Something has to stop a motor's front bearing from leaving its seat when the shaft is pushed inward with up to 300 N. That is this part's only job.

The bearing's outer ring is 62 across. Its rear face stands 0.2 mm proud of the hub around it, and the hub is 77 across. The hub offers three M3 threads, 8 deep, evenly spaced on a 69 circle. Inside the bearing, the inner ring turns with a shaft collar of 38 at up to 2,000 rpm and must stay free.

A winding head 83.4 across inside surrounds the hub. The rotor turns 10.5 mm behind the bearing's face. The space is dry and near 85 °C. We build 3,000 motors a year.

A flat ring does this. Laser cut from 2 mm S355 it needs no tool and no bending; deburring and zinc plating finish it.

The outside matches the hub at 77, which leaves 3.2 mm to the winding. The bore of 56 covers the bearing's outer ring by 3 mm all round and stays 9 mm clear of the turning collar.

Three 3.4 mm holes on the 69 circle take M3 screws, each with 100 N of the axial load. Since the bearing stands 0.2 proud, the screws pull the ring down onto it and clamp it before the plate meets the hub.

With screw heads 3 mm high, the stack is 5 mm tall, so 5.5 mm remains to the rotor.

CAD program (FreeCAD, mm):

```python
"""Bearing keeper."""

import FreeCAD as App
import Part
from FreeCAD import Vector
from math import cos, radians, sin

HUB_D = 77
KEEPER_PCD, KEEPER_ANGLES, KEEPER_THREAD = 69, (0, 120, 240), 3
KEEPER_BORE = 56
KEEPER_T = 2
CLEAR = {2.5: 2.8, 3: 3.4, 4: 4.5, 6: 6.6}


def polar(r, angle):
    return r * cos(radians(angle)), r * sin(radians(angle))


def bolt_circle(pcd, angles, z=0):
    return [Vector(*polar(pcd / 2, angle), z) for angle in angles]


keeper = Part.makeCylinder(HUB_D / 2, KEEPER_T)
keeper = keeper.cut(Part.makeCylinder(KEEPER_BORE / 2, KEEPER_T))
for p in bolt_circle(KEEPER_PCD, KEEPER_ANGLES):
    keeper = keeper.cut(Part.makeCylinder(CLEAR[KEEPER_THREAD] / 2, KEEPER_T, p))

result = keeper
Part.show(result)
```
